This part holds an optical fibre plug at a circuit card's edge, in line with a light sensor or emitter; 600 a year.

Measure from the card's edge and component face; the fibre axis is 6 mm up.
- Plug: the collar is 5.2 to 5.3 mm wide and 5.7 mm long, with 0.5 mm bevels in front, and stops 5 mm outside the edge. It goes in with under 20 N, holds against a 10 N tug and comes out by hand.
- Metal sleeve, from the card side: 3.3 mm diameter from 4.8 mm outside to 5.5 mm inside the edge, then 5.6 mm diameter to 11 mm inside.
- Sensor leads drop 13.5 mm inside and must carry no plug force.
- Card: two M2 screws, 14.4 mm apart astride the axis, 6.4 mm inside. Nuts on your side, driver 5.8 mm across.

Indoor air; plastics must be UL 94 V-0.

The plug needs a spring latch and the sleeve a stepped bore. Moulding gives both in one piece, and 600 a year justifies a single-cavity tool. V-0 polycarbonate bends far enough and meets the fire rating.

- **Latch:** two arms, 1.1 mm thick, carry 0.4 mm barbs. The largest collar spreads each by 0.4 mm, a root strain of 1.5 x 1.1 x 0.4 / 5.9² = 1.9%. The barb backs start 5.62 mm from the nose, and press the 5.7 mm collar against it. Their 55° slope lets a firm pull free the plug.
- **Bore:** 3.4 mm at the nose and 5.7 mm behind the shoulder, 0.1 mm over the sleeve. It widens toward the back, where the side core leaves.
- **Ears:** the body between them is 8.4 mm wide, which leaves 3.0 mm beside each screw axis for the driver's 2.9 mm radius.
- **Pocket:** 2 mm deep, leaving about 1.1 mm under the bore, as above it.

CAD program (build123d, mm):

```python
"""Receptacle."""

from math import radians, tan
from build123d import *

AXIS_H = 6
FOOT_X, FOOT_W, FOOT_T, FOOT_R = 3.5, 19.4, 2.5, 2
WALL_X, BACK_X, WALL_H = 9.5, 11.5, 10.5
BODY_W, BODY_H = 8.4, 10  # leaves room on each ear for a thin-walled nut driver, 5.8 across
NOSE_X, NOSE_W, NOSE_H = -5, 7.5, 5.5
TIP_X, ARM_T = -12, 1.1
BARB, BARB_LEAD, BARB_LAND, ROOT_R = 0.4, 0.9, 0.2, 0.4
BARB_BACK = 55  # degrees: it holds the plug, which a firm pull still frees
SCREW_X, SCREW_PITCH, M2_HOLE = 6.4, 14.4, 2.2
SEAT_PLAY = 0.1  # round the sleeve, which goes in dry and is glued from behind
POCKET_L, POCKET_W, POCKET_H = 4.5, 5.4, 2  # cores out the body from below
PROP_L = 0.5  # step under the nose, drafted toward the board
DRAFT = 1
SLEEVE_D = 3.3
BARREL_D = 5.6
FLOOR_T = 1
CAN_L = 5
NOSE_Z = AXIS_H - NOSE_H / 2
CAN_X = BACK_X - CAN_L
UP = (Align.CENTER, Align.CENTER, Align.MIN)
ALONG_X = (Align.MIN, Align.CENTER, Align.MIN)


def bore_outline():
    """Half section (x, radius) of the sleeve's seat, drafted toward the back."""
    slope, shoulder = tan(radians(DRAFT / 2)), CAN_X - FLOOR_T
    tube, barrel = (SLEEVE_D + SEAT_PLAY) / 2, (BARREL_D + SEAT_PLAY) / 2
    return [(NOSE_X, tube), (shoulder, tube + slope * (shoulder - NOSE_X)),
            (shoulder, barrel), (BACK_X, barrel + slope * (BACK_X - shoulder))]


inner, crest, back = NOSE_W / 2 - ARM_T, TIP_X + BARB_LEAD, BARB / tan(radians(BARB_BACK))
with BuildPart() as receptacle:
    # Foot, back wall and body
    with BuildSketch() as foot:
        with Locations((FOOT_X, 0)):
            Rectangle(BACK_X - FOOT_X, FOOT_W, align=ALONG_X[:2])
        fillet(foot.vertices().group_by(Axis.X)[0], FOOT_R)
    extrude(amount=FOOT_T, taper=DRAFT)
    for x, width, height in ((WALL_X, FOOT_W, WALL_H), (FOOT_X, BODY_W, BODY_H)):
        with BuildSketch():
            with Locations((x, 0)):
                Rectangle(BACK_X - x, width, align=ALONG_X[:2])
        extrude(amount=height, taper=DRAFT)
    wall_roots = receptacle.edges().filter_by(Axis.Y).filter_by_position(Axis.X, WALL_X, WALL_X + ROOT_R)
    fillet(wall_roots.filter_by_position(Axis.Z, FOOT_T - ROOT_R, BODY_H + ROOT_R), ROOT_R)
    # Nose with its two barbed arms
    with BuildSketch(Plane.XY.offset(NOSE_Z)) as nose:
        Polygon((SCREW_X, 0), (SCREW_X, NOSE_W / 2), (TIP_X, NOSE_W / 2), (TIP_X, inner),
                (crest, inner - BARB), (crest + BARB_LAND, inner - BARB), (crest + BARB_LAND + back, inner),
                (NOSE_X, inner), (NOSE_X, 0), align=None)
        mirror(about=Plane.XZ)
        fillet(nose.vertices().filter_by(lambda v: abs(v.X - NOSE_X) < ROOT_R and abs(v.Y) > ROOT_R), ROOT_R)
    extrude(amount=NOSE_H, taper=DRAFT / 2)
    with BuildSketch(Plane.XY.offset(NOSE_Z)):
        with Locations((FOOT_X, 0)):
            Rectangle(2 * PROP_L, NOSE_W)
    extrude(amount=-NOSE_Z, taper=DRAFT)
    # Bore, pocket and screw holes
    with BuildSketch(Plane.XY.offset(AXIS_H)):
        Polygon((NOSE_X, 0), *bore_outline(), (BACK_X, 0), align=None)
    revolve(axis=Axis((0, 0, AXIS_H), (1, 0, 0)), mode=Mode.SUBTRACT)
    with BuildSketch():
        with Locations(((FOOT_X + BACK_X) / 2, 0)):
            Rectangle(POCKET_L, POCKET_W)
    extrude(amount=POCKET_H, taper=DRAFT, mode=Mode.SUBTRACT)
    with Locations((SCREW_X, 0)), GridLocations(0, SCREW_PITCH, 1, 2):
        Cylinder(M2_HOLE / 2, FOOT_T, align=UP, mode=Mode.SUBTRACT)

result = receptacle.part
```
